At the tail of a quadcopter, a video antenna on an SMA bulkhead connector has to stand clear of the battery and stay near upright while the craft flies 30 to 60° nose down. The support fits on two 6 mm posts, 25.6 mm apart and 28 mm tall between two plates; the upper plate reaches 5.7 mm behind their axes. From the middle of the posts' feet, the propeller discs come no nearer than 39 mm to either side, and the height limit is 75 mm. It must survive a 30 N sideways knock at its end, fit without fasteners of its own, and give a place to tie the antenna's lead. Yearly need: 10,000.

A stiff mast would pass a knock straight to the posts, so the support is a loop of injection-moulded TPU that can bend over and return. How far it bends under 30 N has to be tested.

The loop leans back 45°, the middle of the flight range, which keeps the antenna within 15° of upright. It is 31 mm wide at the base and narrows to 18.6 mm, well inside the discs. A 3 mm platform at its end has a 6.5 mm hole for the connector, about 54 mm above the posts' feet.

Two sleeves with 5.7 mm bores stretch over the posts. Their top slopes up 4° to the rear, so the upper plate squeezes it by up to 0.4 mm and takes out play.

Behind each cheek an ear carries a small tab, and the lug inside the left ear stands out to tie the lead to. The tabs are slight undercuts that strip from the tool because TPU gives.

CAD program (CadQuery, mm):

```python
"""Antenna mount. Two sleeves that grip the tail posts, and a loop that leans back to a platform. Behind each cheek an ear carries a tab."""

import math
import cadquery as cq

POST_L = 28
TAIL_POST = (12.8, 91.7)
POST_D = 6
DRAFT = 0.6
SHUT_LEAN = 4                       # faces on which the mould's halves close
SLEEVE_BORE = POST_D - 0.3          # stretched over the post
BORE_LEAD = 0.3                     # lead-in of the sleeves
LOOP_LEAN = 45
LOOP_L, LOOP_KNEE = 65.7, 38.5      # along: its end, and where it starts to narrow
LOOP_W, LOOP_TOP_W = 31, 18.6
LOOP_FRONT, LOOP_BACK = -26, -0.2   # across: the platform's edges
LOOP_DEPTH = 45                     # from its front to behind the ears
LOOP_DRAFT = 0.8
LOOP_T = 2.8                        # at the front
PLATFORM_T = 3
CHEEK_FRONT = [(LOOP_FRONT, LOOP_L, 1.5), (-17.5, 56.5, 20), (-13.8, 45, 20)]        # across, along, radius
SLEEVE_D = 7.6                      # at the foot
SHOULDER_L = 9.5                    # behind each sleeve, under the top plate
EAR_X = 10.8                        # inner face of the ears, which are thicker than the cheeks above them
EAR_LEDGE = 15                      # height
EAR_TOP, EAR_BACK = 29.6, 15.6      # along, across
EAR_FOOT = [(0, 1, 0), (3.8, 1.5, 0), (29.8, 6.9, 3)]                               # y, height, radius
TAB_TOP, TAB_T = 33.3, 2.8
TAB_TIP = (10.6, 14.7)              # x from and to
TAB_ROOT = {1: (10, 14.5), -1: (10, 13.4)}        # right and left
LUG_Y, LUG_Z = (22.2, 33), 9        # a lug inside each ear carries its tab
LUG_X = {1: (9.2, 9.4), -1: (4.1, 5.6)}       # inner face at its front and its rear: the left one stands out, to tie the antenna lead to
SMA_AT, SMA_HOLE = -11, 6.5         # across, diameter: SMA bulkhead connector
LOOP = cq.Plane(
    origin=(0, 0, 0),
    xDir=(1, 0, 0),
    normal=(0, math.cos(math.radians(LOOP_LEAN)), math.sin(math.radians(LOOP_LEAN))),
)                                   # y across the loop, z along it
LOOP_FACE = cq.Plane(origin=LOOP.toWorldCoords((0, LOOP_FRONT - 1, 0)), xDir=(1, 0, 0), normal=LOOP.yDir * -1)
SHOULDER_UP = cq.Vector(0, -math.sin(math.radians(SHUT_LEAN)), math.cos(math.radians(SHUT_LEAN)))
SHOULDER = cq.Plane(origin=SHOULDER_UP * POST_L, xDir=(1, 0, 0), normal=SHOULDER_UP)     # rises to the rear, where the top plate presses on it


def slope(degrees):
    return math.tan(math.radians(degrees))


def both_sides(half):
    """A whole outline from its right half."""
    return [*half, *[(-x, *rest) for x, *rest in reversed(half) if x]]


def rounded(corners):
    """The outline through corners (x, y, radius)."""
    points = [cq.Vector(x, y, 0) for x, y, _ in corners]
    face = cq.Face.makeFromWires(cq.Wire.makePolygon(points, close=True))
    for point, (_, _, radius) in zip(points, corners):
        if radius:
            vertex = min(face.Vertices(), key=lambda v: (v.Center() - point).Length)
            face = face.fillet2D(radius, [vertex])
    return face.outerWire()


def lofted(plane, *outlines):
    """The solid between outlines given in the plane's coordinates."""
    return cq.Workplane(obj=cq.Solid.makeLoft(list(outlines)).moved(cq.Location(plane)))


def drafted(plane, outline, draft):
    """The outline drawn LOOP_DEPTH to the rear; it narrows if draft is positive."""
    rear = outline.offset2D(-LOOP_DEPTH * slope(draft), "intersection")[0]
    return lofted(plane, outline, rear.translate(cq.Vector(0, 0, -LOOP_DEPTH)))


def rectangle(xs, ys, z):
    (x0, x1), (y0, y1) = xs, ys
    corners = [(x0, y0), (x1, y0), (x1, y1), (x0, y1)]
    return cq.Wire.makePolygon([cq.Vector(x, y, z) for x, y in corners], close=True)


def below_shoulder(body):
    return body.intersect(cq.Workplane(SHOULDER).rect(4 * POST_L, 4 * POST_L).extrude(-2 * POST_L))


def sleeve_bore(height):
    radius = SLEEVE_BORE / 2
    return (
        cq.Workplane("XZ")
        .polyline([(0, 0), (radius + BORE_LEAD, 0), (radius, BORE_LEAD), (radius, height), (0, height)])
        .close()
        .revolve(360, (0, 0, 0), (0, 1, 0))
    )


def on_loop(across, along):
    """A place on the leaning loop, as y and height."""
    return LOOP.toWorldCoords((0, across, along)).toTuple()[1:]


def loop_side():
    """The antenna mount's outline from the side."""
    leaning = [(EAR_BACK, EAR_TOP, 0), (LOOP_BACK, EAR_TOP, 0.5), (LOOP_BACK, LOOP_L, 2), *CHEEK_FRONT]
    shoulder = [(y, POST_L + y * slope(SHUT_LEAN), radius) for y, radius in ((SHOULDER_L, 3), (0, 0))]
    return rounded([*EAR_FOOT, *[(*on_loop(*corner), radius) for *corner, radius in leaning], *shoulder])


def loop_window():
    """The room between the cheeks."""
    base, top = LOOP_W / 2 - LOOP_T, LOOP_TOP_W / 2 - LOOP_T
    taper = (base - top) / (LOOP_L - LOOP_KNEE)
    outline = rounded(both_sides([(base, 0, 0), (base, LOOP_KNEE, 20), (top + PLATFORM_T * taper, LOOP_L - PLATFORM_T, 1.5)]))
    above_ledge = cq.Workplane("XY", origin=(0, 0, EAR_LEDGE)).box(
        4 * LOOP_L, 4 * LOOP_L, 2 * LOOP_L, centered=(True, True, False)
    )
    return drafted(LOOP_FACE, outline, -LOOP_DRAFT).intersect(above_ledge)


def sma_hole():
    return (
        cq.Workplane(LOOP)
        .workplane(offset=LOOP_L - PLATFORM_T / 2)
        .moveTo(0, SMA_AT)
        .circle(SMA_HOLE / 2)
        .extrude(PLATFORM_T, both=True)
    )


base, top = LOOP_W / 2, LOOP_TOP_W / 2
mount = drafted(
    LOOP_FACE,
    rounded(both_sides([(base, -1, 0), (base, LOOP_KNEE, 20), (top, LOOP_L + 0.9, 3)])),
    LOOP_DRAFT,
)
mount = mount.cut(loop_window())
between_ears = rounded(both_sides([(EAR_X + EAR_LEDGE * slope(DRAFT), 0, 0), (EAR_X, EAR_LEDGE + 1, 0)]))
mount = mount.cut(drafted(cq.Plane.named("XZ"), between_ears, -DRAFT))

for side, faces in LUG_X.items():
    ends = []
    for y, inner in zip(LUG_Y, faces):
        draw = (y - LUG_Y[0]) * slope(DRAFT)
        ends.append(rectangle((side * inner, side * TAIL_POST[0]), (LUG_Z + draw, EAR_LEDGE), -y))
    mount = mount.union(lofted(cq.Plane.named("XZ"), *ends))

mount = mount.intersect(
    cq.Workplane("YZ").placeSketch(cq.Sketch().face(loop_side())).extrude(LOOP_W, both=True)
)

for side, root in TAB_ROOT.items():
    ends = [
        rectangle((side * inner, side * outer), (EAR_BACK - TAB_T, EAR_BACK), along)
        for along, (inner, outer) in ((EAR_TOP, root), (TAB_TOP, TAB_TIP))
    ]
    mount = mount.union(lofted(LOOP, *ends))

# the sleeves
sleeve = below_shoulder(
    cq.Workplane(obj=cq.Solid.makeCone(SLEEVE_D / 2, SLEEVE_D / 2 + (POST_L + 1) * slope(DRAFT), POST_L + 1))
)
bore = below_shoulder(sleeve_bore(POST_L + 1))
for x in (TAIL_POST[0], -TAIL_POST[0]):
    mount = mount.union(sleeve.translate((x, 0, 0))).cut(bore.translate((x, 0, 0)))

result = mount.cut(sma_hole())
```
